Please design the piece that carries and seals a positioner's feedback shaft in its mounting plate. Measure z inward from the mounting face. The plate's hole is 17.2 mm wide to z 2.2, then 16.6 with two flats 14.8 apart to z 4, then 14 to z 14, then 26 to the inner face at z 20. The shaft is 7.96 mm, with a 10 mm shoulder that runs on your outer face at z 0; a 15 mm thrust washer runs on your inner face at z 19. Between them goes a bought bush, 8x10x15, up to 0.25 over length. Seals available: O-rings 8x1.25 on the shaft and 11.5x1.5 in the plate. The shaft's tip, 21.5 mm outside, sees 10 N sideways. A pointer on the shaft reaches 6.5 mm from the axis and needs a mid-travel mark toward −y. It's washed down to IP65, and we build 2,000 a year.

Shaft seal and bush must share one axis, so I turn both seats in one chucking, from C360 brass, then nickel-plate the piece. The bush seat is 15.3 deep: even the longest bush stays below the end face, and the thrust washer runs on brass.

The 8 mm ring sits in a 10 mm groove in the outer lip, squeezed about 18 %. The outer ring's 11.6 mm groove gives 20 % in the plate's bore. Behind that groove only 0.8 mm of brass is left over the bush, the thinnest place. The shaft loads it little: 10 N at the tip becomes 10 × 40.2 / 15 = 27 N at the bush's mouth. The nut loads it far more, because its pull on the collar passes through this ring of π/4 × (11.6² − 10²) = 27.1 mm². Tighten the nut to 5 N·m at most: that pulls with about 5 / (0.2 × 0.014) = 1,790 N, or 66 MPa, and some 73 MPa with the thread's twist, while even annealed C360 yields only at about 124 MPa.

A 16 mm collar seats at z 4, and an M14 x 1 thread on the inner end takes a nut in the well. Two flats 14.6 apart under the collar's rim engage the plate's, so the nut can be tightened without holding the collar. A drilled dot 6.7 mm from the axis marks mid travel.

The part in build123d (millimetres):

```python
"""Bearing cartridge."""

from build123d import *

M14_FINE = (14, 1, 13)
EDGE_BREAK = 0.3
LEAD_IN = 0.5
DOT_D, DOT_AT = 1.2, (0, -6.7)
COLLAR_D, COLLAR_T = 16, 4
COLLAR_FLATS = 14.6
FLATS_Z = 2
CARTRIDGE_D, CARTRIDGE_L, CARTRIDGE_PLAY, LIP_BORE = 14, 19, 0.04, 8.3
CARTRIDGE_GROOVE = (11.6, 6, 8)
THREAD_RELIEF = (12.6, 12, 14)
BUSH_SEAT_D = 10
BUSH_L = 15
BUSH_SUNK = 0.3  # the longest bush stays below the cartridge's end, on which the thrust washer runs
BUSH_Z = CARTRIDGE_L - BUSH_SUNK - BUSH_L  # the bush is pressed home on the lip that holds the shaft seal
SHAFT_GROOVE = (10, 1, 2.85)
ON_BASE = (Align.CENTER, Align.CENTER, Align.MIN)


def half_section(*corners):
    """A section (radius, z) to be revolved about Z."""
    with BuildSketch(Plane.XZ) as section:
        with BuildLine():
            Polyline(*corners, close=True)
        make_face()
    return section.sketch


collar, pilot, thread, seat, lip = COLLAR_D / 2, (CARTRIDGE_D - CARTRIDGE_PLAY) / 2, M14_FINE[0] / 2, BUSH_SEAT_D / 2, LIP_BORE / 2
(groove_d, groove_from, groove_to), (relief_d, relief_from, relief_to) = CARTRIDGE_GROOVE, THREAD_RELIEF
seal_d, seal_from, seal_to = SHAFT_GROOVE
with BuildPart() as cartridge:
    revolve(half_section((lip + EDGE_BREAK, 0), (collar - EDGE_BREAK, 0), (collar, EDGE_BREAK), (collar, COLLAR_T), (pilot, COLLAR_T),
                         (pilot, groove_from), (groove_d / 2, groove_from), (groove_d / 2, groove_to), (pilot, groove_to),
                         (pilot, relief_from), (relief_d / 2, relief_from), (relief_d / 2, relief_to), (thread, relief_to),
                         (thread, CARTRIDGE_L - LEAD_IN), (thread - LEAD_IN, CARTRIDGE_L), (seat + EDGE_BREAK, CARTRIDGE_L),
                         (seat, CARTRIDGE_L - EDGE_BREAK), (seat, BUSH_Z), (lip, BUSH_Z),
                         (lip, seal_to), (seal_d / 2, seal_to), (seal_d / 2, seal_from), (lip, seal_from), (lip, EDGE_BREAK)), Axis.Z)
    with Locations((0, 0, FLATS_Z)), GridLocations(COLLAR_FLATS + COLLAR_D, 0, 2, 1):
        Box(COLLAR_D, COLLAR_D, COLLAR_T, align=ON_BASE, mode=Mode.SUBTRACT)
    with Locations(DOT_AT):
        Cone(DOT_D / 2, 0, DOT_D / 2, align=ON_BASE, mode=Mode.SUBTRACT)

result = cartridge.part
```
